The cabinet's door must come off without dragging wires along, so its buttons need a fixed carrier behind the door's window.

Heights are from the underside of the frame, and sideways sizes from the cabinet's centreline. The window runs from -135 to +105 and from 625 to 685 high. Four operating heads for standard 22.5 mm holes sit at -110, -60, 0 and +70, all at a height of 655. Above is a 50 mm square frame tube with its underside at 711 and outer corners of R4; its outer face lies against the back of the door. The cabinet's legs leave 510 mm between them.

A stop button may be struck with 150 N. Contact blocks reach 60 mm inward. Dry indoor air; ten a year.

A flat plate hung from the frame tube does the job and leaves the space behind it free for contact blocks. It is laser cut from DC01, 508 x 106 mm, with 1 mm to spare at each leg. Its lower edge is 20 mm below the window, so no gap shows.

The top edge is welded to the tube's underside. The plate's face stands 4 mm behind the door, where the tube's corner radius ends and the weld finds flat metal.

That weld alone takes a blow on the stop button, 56 mm below it. If 100 mm of width shares 150 N, a 3 mm plate sees 150 x 56 / 150 = 56 MPa. At 1.5 mm it would be 224 MPa, more than DC01 can be trusted with. The four holes are 22.5 mm and are cut in the same pass as the outline.

The part in CadQuery (millimetres):

```python
"""Switch panel. Welded in behind the door's window, so that the door comes off without wires."""

import cadquery as cq


def grid(xs, ys):
    return [(x, y) for x in xs for y in ys]


TUBE = 50
CORNER = 305
FRAME_BOTTOM = 110
CABINET_TOP = 871
CABINET_LEG = CABINET_TOP - TUBE - FRAME_BOTTOM
SIDE_RAIL = 2 * (CORNER - TUBE)
BUTTONS, BUTTON_HOLE, SWITCH_PANEL_T, SWITCH_WINDOW = grid((0, -110, -60, 70), (655,)), 22.5, 3, ((-135, 105), (625, 685))

bottom = SWITCH_WINDOW[1][0] - 20

result = (
    cq.Workplane("XY", origin=(0, bottom, 0))
    .box(SIDE_RAIL - 2, CABINET_LEG - bottom, SWITCH_PANEL_T, centered=(True, False, False))
    .edges("|Z")
    .fillet(2)
    .faces(">Z")
    .workplane(origin=(0, 0, 0))
    .pushPoints(BUTTONS)
    .hole(BUTTON_HOLE)
)
```
